The stand of a blast cabinet has two folded side sheets that are open toward each other. A bar on the floor must tie them together at the rear. Origin: middle of the stand's width, at its outer rear face, on the floor; y forward.

- Side sheets: inner faces at x -533 and +533. Their rear flanges have their inner face at y 2, and the corners between are bent to an inside radius of 2
- Floor bars run along both side sheets and end at y 4, mitred at 45° with their long side at the sheet. Each is 3 thick and has a foot 45 wide and an upright 30 high against the sheet; this part joins them in both corners
- Free height under the returns of the side sheets: 32
- The underside rests on a level floor with the other bars
- A sideways push of 500 N on the machine may have to pass from one side to the other
- Indoors, with grit on the floor; 150 a year

The part is a tie that also stands on the floor, so it needs a flat foot and some stiffness upright. An unequal angle gives both: S235, 45 wide, 30 high and 3 thick, sawn to 1066 and welded to the side bars. Its section is 45 x 3 + 27 x 3 = 216 mm², and 500 / 216 = 2.3 MPa.

Both ends are mitred at 45°. Foot then meets foot and upright meets upright in each corner, without a notch or an overlap that would lift the frame off the floor. The length fills the space between the side sheets.

The upright stands 2 clear of the rear flanges, at y 4. Hard against them, its ends would ride on the inside radius of the corners. At 30 high it passes 2 below the returns. Powder coating follows with the whole stand.

The model, in CadQuery:

```python
"""Rear angle. Its y 0 is the rear face of the upright, at y 4 in the stand."""

import cadquery as cq

W = 1070
T = 2
THICK = 3
ANGLE_W = 45
ANGLE_H = 30
REAR_ANGLE = W - 2 * T

length = REAR_ANGLE

half = length / 2
mitre = (
    cq.Workplane("XY")
    .polyline([(-half, 0), (half, 0), (half - ANGLE_W, ANGLE_W), (ANGLE_W - half, ANGLE_W)])
    .close()
    .extrude(ANGLE_H)
)

result = (
    cq.Workplane("YZ")
    .polyline([(0, 0), (ANGLE_W, 0), (ANGLE_W, THICK), (THICK, THICK), (THICK, ANGLE_H), (0, ANGLE_H)])
    .close()
    .extrude(half, both=True)
    .intersect(mitre)
)
```
